A fork carries an inspection drone's camera in front of its nose and rolls 30 degrees each way. Datum: the roll axis, at the front face of the roll shaft's flange; distances run forwards.

- Flange: 19 mm across, with an 8 mm spigot 2 long and four M2 threads on a 14.5 circle, at 45 degrees to the vertical.
- Tilt axis: crosses the roll axis 70 ahead. The legs' inner faces are 152 apart.
- Right leg: holds a flanged bearing, 10 mm outside, on the tilt axis.
- Left leg: takes a flat servo housing from 46.7 to 82.7 ahead. Its two 2.2 mm screws, from outside, are at 50.8 and 78.6, and its cable needs a 7 mm grommet hole at 59.
- The drone's nose is hollow: its surface is 8 behind the datum in the middle, 2 behind at 50 to the side, 8 ahead at 72 and 15 ahead at 87.
- A hard landing loads the legs with 40 N in all.

60 a year.

The nose's shoulders come forward, so a fork with square corners would hit them. I round the corners to 45 mm outside, which keeps about 5 mm between fork and nose. The bends end 45 mm ahead of the flange, just before the servo housing's flat foot begins.

One laser-cut strip of 5052-H32, 2 mm thick and 18 mm high, is rolled twice to make the fork. This alloy takes forming well, and no tool has to be made for 60 a year.

Upright, the strip is stiff against the camera's weight. The back is its weak place, because each leg twists it. With 20 N at 69 mm, the shear there is 1,380 / (18 x 2² / 3) = 58 MPa, which 5052-H32 bears.

The bearing's seat is reamed after rolling, for a light press fit. The other holes are cut in the flat.

The model, in CadQuery:

```python
"""Yoke. The roll axis is the x axis; forwards is -x, right is +y, and the flange's front face is at x = -54."""

import cadquery as cq

TAPPING_CLEAR = 2.5
PRESS = 0.01
BEARING_688 = (8, 10.6, 16, 5)
BEARING_MF106 = (6, 7.2, 10, 3)
TILT_X = -124
YOKE_X, YOKE_W, YOKE_H, YOKE_T, YOKE_R = -54, 156, 18, 2, 45  # outer faces; it floats 5 clear of the nose
FLANGE_PCD = 14.5
SERVO_HOLES = (-19.2, 8.6)
SERVO_LEAD = -11
GROMMET_HOLE = 7

tip = TILT_X - SERVO_HOLES[1] - 5
inside = (
    cq.Workplane("XY", origin=(tip, 0, 0))
    .box(YOKE_X - YOKE_T - tip, YOKE_W - 2 * YOKE_T, YOKE_H, centered=(False, True, True))
    .edges("|Z and >X")
    .fillet(YOKE_R - YOKE_T)
)
yoke = (
    cq.Workplane("XY", origin=(tip, 0, 0))
    .box(YOKE_X - tip, YOKE_W, YOKE_H, centered=(False, True, True))
    .edges("|Z and >X")
    .fillet(YOKE_R)
    .cut(inside)
    .edges("|Y")
    .edges("<X")
    .fillet(6)
)

flange = cq.Workplane("YZ", origin=(YOKE_X, 0, 0))
yoke = yoke.cut(flange.circle((BEARING_688[0] + 0.2) / 2).extrude(-YOKE_T))
yoke = yoke.cut(flange.polarArray(FLANGE_PCD / 2, 45, 360, 4).circle(2.2 / 2).extrude(-YOKE_T))

side = cq.Workplane("XZ", origin=(TILT_X, 0, 0))
yoke = yoke.cut(side.circle((BEARING_MF106[2] - PRESS) / 2).extrude(-YOKE_W))  # seat of an MF106 bearing
yoke = yoke.cut(side.pushPoints([(-x, 0) for x in SERVO_HOLES]).circle(TAPPING_CLEAR / 2).extrude(YOKE_W))
yoke = yoke.cut(side.pushPoints([(-SERVO_LEAD, 0)]).circle(GROMMET_HOLE / 2).extrude(YOKE_W))  # for the servo's lead

result = yoke
```
